- Holds one end of a pinion shaft in a closed drive housing, and lets a fitter take up chain wear from outside.
- It must shift the shaft by at least 2.5 mm along the chain, then lock.
- Datum: the housing's outer face. A 29 mm bore goes through it, with four M3 threads on a 17.5 mm radius, 90° apart and at 45° to the chain's line. The boss round it is 43 mm across.
- Bearing: 608, 8 × 22 × 7, its inner end 7.5 mm inside the face.
- The shaft's other end runs in a second eccentric cup in the opposite wall, with the same 2.3 mm throw and 37° swing. The two bearings' middles are at least 39 mm apart.
- Up to 5 mm may stand outside the face.
- Load: 1.3 kN across the shaft, reversing.
- 20 a year, two in each product.

The bearing's seat is bored 2.3 mm off the cup's centre. Turning the cup by 37° to either side moves the shaft 2 × 2.3 × sin 37° = 2.8 mm. This needs no sliding parts, and the bearing's load goes straight into the bore.

The cup is turned from 7075 and its seat bored on the mill. The body is 28.96 mm, a slip fit that turns by hand. The thinnest wall beside the bearing is 1.2 mm, and the housing's bore backs it.

A 42 mm flange, 2.5 thick, has four slots 3.4 wide, so the screws stay in while the cup turns. The slots leave bridges of only 1.5 mm between them; a longer swing would cut through these. Two 2.5 mm holes take a pin spanner. It must bridge the housing and turn the cup at the shaft's other end as well: turned alone, this cup would skew the shaft by up to 4°.

The model, in CadQuery:

```python
"""Eccentric cup."""

import math
import cadquery as cq

CLEAR = {2: 2.4, 2.5: 2.9, 3: 3.4, 4: 4.5, 5: 5.5, 6: 6.6, 8: 9}
LEAD_IN = 0.4
SLIP = 0.04  # off the cup's diameter, so that it turns by hand
FINAL_BEARING = (8, 22, 7)  # 608 with a full row of balls
FINAL_THROW = 2.3
CUP_D, CUP_LENGTH, CUP_FLANGE_D, CUP_FLANGE, CUP_SCREW_R = 29, 7.5, 42, 2.5, 17.5
CUP_SWING, CUP_EYE, CUP_SHOULDER, SPANNER_HOLE = 37, 7, 1.5, 2.5
CUP_SCREW_ANGLES = (45, 135, 225, 315)


def polar(radius, angle, centre=(0, 0)):
    return (centre[0] + radius * math.cos(math.radians(angle)), centre[1] + radius * math.sin(math.radians(angle)))


def arc_slot(radius, start, end, width):
    middle, side = (start + end) / 2, width / 2
    return (
        cq.Workplane("XY")
        .moveTo(*polar(radius + side, start))
        .threePointArc(polar(radius + side, middle), polar(radius + side, end))
        .threePointArc(polar(side, end + 90, polar(radius, end)), polar(radius - side, end))
        .threePointArc(polar(radius - side, middle), polar(radius - side, start))
        .threePointArc(polar(side, start - 90, polar(radius, start)), polar(radius + side, start))
        .close()
    )


def cup_slot(angle):
    return arc_slot(CUP_SCREW_R, angle - CUP_SWING, angle + CUP_SWING, CLEAR[3])


bearing = FINAL_BEARING
throw = FINAL_THROW

relief = bearing[1] - 2 * CUP_SHOULDER
spanner_y = relief / 2 - CUP_SHOULDER

flange = cq.Workplane("XY").circle(CUP_FLANGE_D / 2).extrude(-CUP_FLANGE).faces("<Z").edges().chamfer(LEAD_IN)
body = cq.Workplane("XY").circle((CUP_D - SLIP) / 2).extrude(CUP_LENGTH)

cup = (
    flange.union(body)
    .faces(">Z")
    .workplane(origin=(0, 0, 0))
    .moveTo(throw, 0)
    .hole(bearing[1], bearing[2])
    .moveTo(throw, 0)
    .hole(relief, CUP_LENGTH + 0.5)
    .moveTo(throw, 0)
    .hole(CUP_EYE)
    .pushPoints([(throw, -spanner_y), (throw, spanner_y)])
    .hole(SPANNER_HOLE)
    .faces(">Z")
    .edges()
    .chamfer(LEAD_IN)
)
for angle in CUP_SCREW_ANGLES:
    cup = cup.cut(cup_slot(angle).extrude(-CUP_FLANGE))

result = cup
```
